A drone's rear equipment bay has a removable cover, and this part carries the cover's left edge and its screws. It is fixed inside the body's 1.5 mm plastic shell, between two frames whose facing sides are 489 mm apart. The seam between shell and cover falls 10° toward the tail; along it the shell's outside lies 118 mm from the middle plane at the front frame and 56 mm at the rear one. Three M3 screws come in square to the surface, 8 mm above the seam, at 22, 237 and 465 mm behind the front frame's face. They take threaded inserts 5.7 mm long that need a 4 mm hole. The cover comes off for service, rain runs down the seam, and electronics lie just inside. 100 a year are needed.

The seam runs along a surface that curves both ways, so the ledge is sintered PA12: it follows the shell exactly and needs no tool.

It is a 2 mm strip that reaches from 10 mm below the seam to 15 mm above it. The lower part is bonded to the fixed shell. The upper part stands behind the cover's edge, so water that gets through the seam meets a wall and runs back out. A 0.1 mm bond line separates it from the 1.5 mm shell.

At each screw a 9 mm boss grows inward, square to the surface. Its 4 mm hole stops 1.5 mm short of the boss's end, so neither water nor a loose chip can pass into the bay. The ledge's ends stop 0.8 mm from the frames. Sintering holds about 0.3%, or 1.5 mm over this length, so with only 0.1 mm at each end a long ledge would jam between them. A short ledge leaves up to 1.5 mm open at each end, where rain could run in to the electronics, so both gaps must be filled with sealant after bonding. The outer screw holes can also stand 0.7 mm off, so the cover's designer is asked to leave out the three holes on this side: they are marked from the inserts, and drilled, once the ledge is bonded in.

CAD program (CadQuery, mm):

```python
"""Cover ledge left. x runs left from the middle plane, y aft with the front frame's face at 343, z up."""

import math
import cadquery as cq

GLUE = 0.1
PLY = 3
HULL = [(-688, 2.5, 329, 334, 2), (-686.5, 6, 326, 337, 2), (-682, 12, 321, 342.5, 2), (-674, 19.5, 314, 349.5, 2.05),
        (-660, 31, 306, 359, 2.1), (-600, 68, 287, 392, 2.2), (-500, 116, 265, 440, 2.2), (-350, 157, 241, 494, 2.2),
        (-200, 175, 222, 522, 2.2), (-50, 179, 209, 529, 2.2), (100, 173, 204, 522, 2.2), (250, 156, 205, 501, 2.2),
        (400, 128, 211, 470, 2.2), (550, 100, 221, 437, 2.2), (700, 76, 235, 407, 2.2), (850, 56, 248, 383, 2.2),
        (1000, 42, 259, 364, 2.2), (1150, 33, 268, 351, 2.15), (1300, 28, 274, 340, 2.1), (1465, 26, 277, 329, 2)]
HULL_WALL = 1.5
HULL_DRAFT = 1.5
LINER = 2
COVER_PLANE = cq.Plane((0, 345, 424), (1, 0, 0), (0, math.sin(math.radians(10)), math.cos(math.radians(10))))
COVER_SPAN = (0, 488)
COVER_SCREW_YS = (365, 580, 808)
COVER_SCREW_RISE = 8
LEDGE = (-10, 15)
END_GAP = 0.8  # to each frame, as sintering holds 1.5 over the ledge's length; filled with sealant
BAY_END_Y = 341.5
TAIL_FRAME_Y = 833.5


def curve(points):
    return cq.Edge.makeSpline(points, parameters=[k / (len(points) - 1) for k in range(len(points))])


def through(rows, x):
    """The row at x, on smooth curves that never overshoot the given rows."""
    steps = [b[0] - a[0] for a, b in zip(rows, rows[1:])]
    rates = [[(v - u) / h for u, v in zip(a, b)] for a, b, h in zip(rows, rows[1:], steps)]
    k = max([0] + [i for i in range(len(steps)) if rows[i][0] <= x])

    def slope(i):
        if i in (0, len(steps)):
            return rates[max(i - 1, 0)]
        return [2 * p * q / (p + q) if p * q > 0 else 0 for p, q in zip(rates[i - 1], rates[i])]

    t, h = (x - rows[k][0]) / steps[k], steps[k]
    return [(1 + 2 * t) * (1 - t) ** 2 * a + t * (1 - t) ** 2 * h * p + t * t * (3 - 2 * t) * b + t * t * (t - 1) * h * q
            for a, b, p, q in zip(rows[k], rows[k + 1], slope(k), slope(k + 1))]


def stations(rows, step):
    places = [rows[0][0]]
    for a, b in zip(rows, rows[1:]):
        count = math.ceil((b[0] - a[0]) / step)
        places += [a[0] + (b[0] - a[0]) * (k + 1) / count for k in range(count)]
    return places


def spread(a, b, count):
    return [a + (b - a) * k / (count - 1) for k in range(count)]


def flip(v):
    return cq.Vector(-v.x, v.y, v.z)


def oval_point(y, angle, inset=0):
    """On the fuselage, at an angle up from its widest line."""
    _, *sizes, n = through(HULL, y)
    before, after = through(HULL, y - 0.1)[1:4], through(HULL, y + 0.1)[1:4]
    half, z0, z1 = (v - way * inset * min(math.hypot(1, (b - a) / 0.2), 1.5) for v, way, a, b in zip(sizes, (1, -1, 1), before, after))
    mid, lean = (z0 + z1) / 2, math.tan(math.radians(HULL_DRAFT))
    c, s = math.cos(math.radians(angle)), math.sin(math.radians(angle))
    r = (abs(c) ** n + abs(s) ** n) ** (-1 / n)
    return cq.Vector(half * r * c, y, mid + ((z1 - mid if s > 0 else mid - z0) - lean * half * r * c) * r * s)


def oval_side(y, inset=0):
    return [oval_point(y, angle, inset) for angle in spread(-90, 90, 19)]


def hull(inset):
    """The room inside, closed at the nose and open at the far end."""
    places = [y for y in stations(HULL, 55) if y >= HULL[0][0] + inset * 2 - 0.01]
    places[-1] += 2
    sides = [oval_side(y, inset) for y in places]
    return cq.Solid.makeLoft([cq.Wire.assembleEdges([curve(side), curve([flip(p) for p in side[::-1]])]) for side in sides])


def hull_at(y, z):
    """The point of the fuselage's left side at y and z."""
    low, high = -90, 90
    for _ in range(20):
        middle = (low + high) / 2
        low, high = (middle, high) if oval_point(y, middle).z < z else (low, middle)
    return oval_point(y, low)


def hull_normal(p):
    return (hull_at(p.y + 1, p.z) - hull_at(p.y - 1, p.z)).cross(hull_at(p.y, p.z + 1) - hull_at(p.y, p.z - 1)).normalized()


def height_on(plane, y):
    return plane.origin.z + (y - plane.origin.y) * plane.yDir.z / plane.yDir.y


INSIDE = HULL_WALL + GLUE
COVER_BAY = (BAY_END_Y + PLY / 2 + END_GAP, TAIL_FRAME_Y - PLY / 2 - END_GAP)


def cover_screws():
    """Planes on the left side of the rear cover, z inward."""
    seats = [hull_at(y, height_on(COVER_PLANE, y) + COVER_SCREW_RISE) for y in COVER_SCREW_YS]
    return [cq.Plane(p, normal=-hull_normal(p)) for p in seats]


def cover_liner(x, span, heights, seats):
    """Laps under an edge of the rear cover, between its two frames, with blind bosses for the cover's inserts."""
    bay = cq.Workplane("XY", origin=(0, COVER_BAY[0], 150)).box(
        400, COVER_BAY[1] - COVER_BAY[0], 450, centered=(True, False, False))
    liner = (
        cq.Workplane(COVER_PLANE)
        .workplane(offset=heights[0])
        .moveTo(x, span[0])
        .box(200 - x, span[1] - span[0], heights[1] - heights[0], centered=False)
        .intersect(bay)
        .cut(hull(INSIDE + LINER))
    )
    for seat in seats:
        liner = liner.union(cq.Workplane(seat).circle(9 / 2).extrude(10.5))
    liner = liner.intersect(hull(INSIDE))
    for seat in seats:
        liner = liner.cut(cq.Workplane(seat).circle(4 / 2).extrude(9))
    return liner


result = cover_liner(10, (-20, COVER_SPAN[1] + 20), LEDGE, cover_screws())
```
